- A pivot in a pressure gauge's linkage, joining a thin link to a brass ear so that the link swings freely.
- Ear: 0.8 mm thick, 1.2 mm hole. The pivot is fixed here for good.
- Link: 0.5 mm thick, 2.0 mm reamed hole, end 3.6 mm wide, lying on the ear.
- From the ear's link side there is 2.5 mm of free height; 0.9 mm on the other side.
- The link drives a 3.5 mm arm, then 12:1 gears to the pointer. A hairspring keeps the joint loaded one way.
- Forces are tiny, motion is a few degrees to about 20°, in glycol.
- The joint must never bind.
- 40,000 a year, counting two per gauge.

Fixing the rivet tightly while leaving the link free calls for a shoulder. The 1.15 mm shank passes through the ear and is upset to 1.75 mm behind it. The larger journal rests on the ear and takes the riveting force, so the link is never pinched.

The journal is 1.96 mm in the link's 2.0 mm hole. Its 0.04 mm of play is worth 0.04 ÷ 3.5 rad × 12 = 8° at the pointer, but the hairspring holds the joint to one side. A tighter fit would risk binding. The journal is 0.75 mm long, so the 0.5 mm link has 0.25 mm of end float.

A 2.8 mm head, 0.4 mm thick, retains the link. The total is 1.15 mm above the ear and 0.3 mm below.

C260 brass is ductile enough to be cold headed and then upset again at assembly. The steps have no undercut before riveting.

The part in build123d (millimetres):

```python
"""Link rivet, drawn as riveted. It is made with a straight shank about 1.57 long: 0.8 for the ear, 0.77 to fill the hole and form the upset."""

from build123d import *

SECTOR_T = 0.8
LINK_T = 0.5
LINK_HOLE = 2
LINK_PLAY = 0.04
LINK_FLOAT = 0.25
RIVET_SHANK = 1.15
RIVET_HEAD = 2.8
RIVET_HEAD_H = 0.4
UPSET_RIM = 0.3
UPSET_H = 0.3


def turned(outline, axis=Axis.Z, mode=Mode.ADD, blends=(), radius=1):
    """Revolves an outline, closed to its axis, into the part being built; blends are the corners to round."""
    plane = Plane.YX if axis == Axis.X else Plane.XY if axis == Axis.Y else Plane.XZ
    ends = [(0, at) for d, at in (outline[-1], outline[0]) if d]
    with BuildSketch(plane) as half:
        Polygon(*[(d / 2, at) for d, at in outline], *ends, align=None)
        for d, at in blends:
            fillet(half.vertices().sort_by_distance((d / 2, at))[0], radius)
    revolve(half.sketch, axis, mode=mode)


RIVET_TOP = [(LINK_HOLE - LINK_PLAY, 0), (LINK_HOLE - LINK_PLAY, LINK_T + LINK_FLOAT), (RIVET_HEAD, LINK_T + LINK_FLOAT),
             (RIVET_HEAD, LINK_T + LINK_FLOAT + RIVET_HEAD_H)]
top = RIVET_TOP
shank = RIVET_SHANK
sheet = SECTOR_T

upset = shank + 2 * UPSET_RIM
with BuildPart() as pin:
    turned([(upset, -sheet - UPSET_H), (upset, -sheet), (shank, -sheet), (shank, 0), *top])

result = pin.part
```
